- Function: tie the three planks of a picnic bench together at mid-length, so that a load on one is shared by all.
- Datum: the bench's centreline, on the planks' underside.
- Planks: pine, 34 mm thick, at a pitch of 86 mm; the bench is 254 mm wide.
- Screws: countersunk 5 x 35 mm with 10 mm heads, driven from below, at 20, 66 and 106 mm either side of the centreline. Pilot holes in the planks are 28 mm deep.
- Load: 1,000 N on an outer plank, of which up to 667 N passes to the other two.
- Legs brush the underside, so no screw head may stand proud.
- Outdoors, shaded and often damp.
- Quantity: 400 a year.

I take this as a short beam, clamped to the middle plank and bent by the outer one. The weakest section is at the middle plank's nearer screw, 66 mm from the load: 667 x 66 = 44 Nm.

Flat S235 bar, 35 x 8 mm, less the full 10 mm countersink, has a section modulus of 267 mm³ there. The stress is 165 MPa, under the 235 MPa yield. A 5 mm bar would reach about 420 MPa and stay bent.

The 8 mm thickness also suits the screws: 27 mm enters the wood, just short of the pilot's end. Countersinks bring the heads flush. The holes are 5.5 mm, and there are two to each plank, so the bar also resists the planks' twisting.

The bar is sawn to 250 mm, which keeps its ends 2 mm inside the bench edges. Sawing and drilling stock bar needs no tooling beyond a jig. Left as sawn, the ends have sharp edges and corners where legs brush, and a coat thins over them, so they are filed to a radius of 2 mm before coating. A primer and powder coat protect it from the damp.

The part in FreeCAD (millimetres):

```python
"""Seat batten, drawn upside down: its countersunk face, the lower one in use, is on z = 0, and the planks' underside is at z = -8."""

import FreeCAD as App
import Part
from FreeCAD import Vector

PLANK_W = 82
BENCH_PLANKS = 3
PLANK_GAP = 4  # drains the rain and lets the wood swell
PLANK_PITCH = PLANK_W + PLANK_GAP
SEAT_BEARER_L = 250
BATTEN_W, BATTEN_T = 35, 8
END_R = 2  # filed round the sawn ends, for legs and for the coat
BOLT_PITCH = 40
SCREW_HEAD = 10
SCREW_HOLE = 5.5


def row(count, pitch):
    """Places at an even pitch, centred on zero."""
    return [(i - (count - 1) / 2) * pitch for i in range(count)]


def bolt_row(planks):
    """Places of the bolts or screws across a top or a bench."""
    return [y + dy for y in row(planks, PLANK_PITCH) for dy in row(2, BOLT_PITCH)]


length = SEAT_BEARER_L
planks = BENCH_PLANKS

batten = Part.makeBox(BATTEN_W, length, BATTEN_T, Vector(-BATTEN_W / 2, -length / 2, -BATTEN_T))
end_edges = [e for e in batten.Edges if abs(abs(e.CenterOfMass.y) - length / 2) < 1e-6]
batten = batten.makeFillet(END_R, end_edges)

csk_depth = SCREW_HEAD / 2  # 90 degree countersink, down to its tip
cutters = []
for y in bolt_row(planks):
    cutters.append(Part.makeCylinder(SCREW_HOLE / 2, BATTEN_T, Vector(0, y, -BATTEN_T)))
    cutters.append(Part.makeCone(0, SCREW_HEAD / 2, csk_depth, Vector(0, y, -csk_depth)))

result = batten.cut(cutters)
Part.show(result)
```
